- Job: carry the inner edge of a robot's removable body cover and stop it lifting. The cover slides on horizontally, without tools at this point.
- Datum: the top of a 6 mm steel floor plate, at the centre of an 8.2 mm hole.
- The cover's edge is 1.5 mm steel sheet with its underside 117.5 mm above the datum. It has an open slot, 11 mm wide with a round end, that runs in around the pillar. The slot's mouth flares to 20 mm.
- Someone may push the cover sideways with 200 N at the slot.
- The cover comes off for each battery change and must go back on by feel.
- Indoors, dry. 1200 a year.

A round pillar with a groove lets the slotted sheet slide in and then holds it both down and up. I turn it from 16 mm bright S235 bar, which welds well and needs no work on its outside.

An 8 mm spigot, 3 mm long, drops into the floor's hole and places the pillar for welding.

The groove starts at 117.5 mm and is 2 mm wide, so the 1.5 mm sheet has 0.5 mm to spare. Its neck is 10 mm, which leaves 0.5 mm each side in the slot. The full bar gives the sheet a flat shoulder 2 mm wide all round, inside the groove's chamfer, and a 4 mm head above keeps it from lifting.

Both edges of the groove have a 1 mm × 45° chamfer, so that the cover goes back on by feel. The slot's flared mouth finds the neck sideways, but between square edges the sheet would have to arrive within 0.5 mm of height, or butt against the bar or the head. The chamfers open the groove's mouth to 4 mm, which gives the sheet 2.5 mm of height to enter in.

The worst load is the sideways push. At the root, 200 N × 118 mm on a 16 mm round gives 59 MPa, so the bar needs no gusset.

The part in build123d (millimetres):

```python
"""Fork pillar."""

from build123d import *

GROUND_GAP = 30
LEDGE_Z = 155
SKIN = 1.5
FLOOR_T = 6
WALL_T = 4
FLOOR_Z = GROUND_GAP + FLOOR_T
PILLAR_D = 16
PILLAR_SPIGOT = 8
FORK_NECK = 10
FORK_GROOVE = 2
FORK_HEAD = 4
FORK_LEAD = 1  # chamfer on the groove's edges, which leads the sheet in
LOW = (Align.CENTER, Align.CENTER, Align.MIN)
HIGH = (Align.CENTER, Align.CENTER, Align.MAX)


def rims(part, *circles):
    """The circular edges round z with these (radius, z)."""
    return [e for e in part.edges().filter_by(GeomType.CIRCLE) if any(abs(e.radius - r) < 1e-3 and (e.arc_center - Vector(0, 0, z)).length < 1e-3 for r, z in circles)]


FORK_SEAT = LEDGE_Z - SKIN - FLOOR_Z
FORK_L, SPIGOT_L = FORK_SEAT + FORK_GROOVE + FORK_HEAD, WALL_T - 1


def pillar_blank(length):
    with BuildPart() as pillar:
        Cylinder(PILLAR_D / 2, length, align=LOW)
        Cylinder(PILLAR_SPIGOT / 2, SPIGOT_L, align=HIGH)
        chamfer(rims(pillar, (PILLAR_SPIGOT / 2, -SPIGOT_L)), 0.5)
    return pillar.part


blank = pillar_blank(FORK_L)
with BuildPart() as pillar:
    add(blank)
    with BuildSketch(Plane.XY.offset(FORK_SEAT)):
        Circle(PILLAR_D)
        Circle(FORK_NECK / 2, mode=Mode.SUBTRACT)
    extrude(amount=FORK_GROOVE, mode=Mode.SUBTRACT)
    chamfer(rims(pillar, (PILLAR_D / 2, FORK_SEAT), (PILLAR_D / 2, FORK_SEAT + FORK_GROOVE)), FORK_LEAD)

result = pillar.part
```
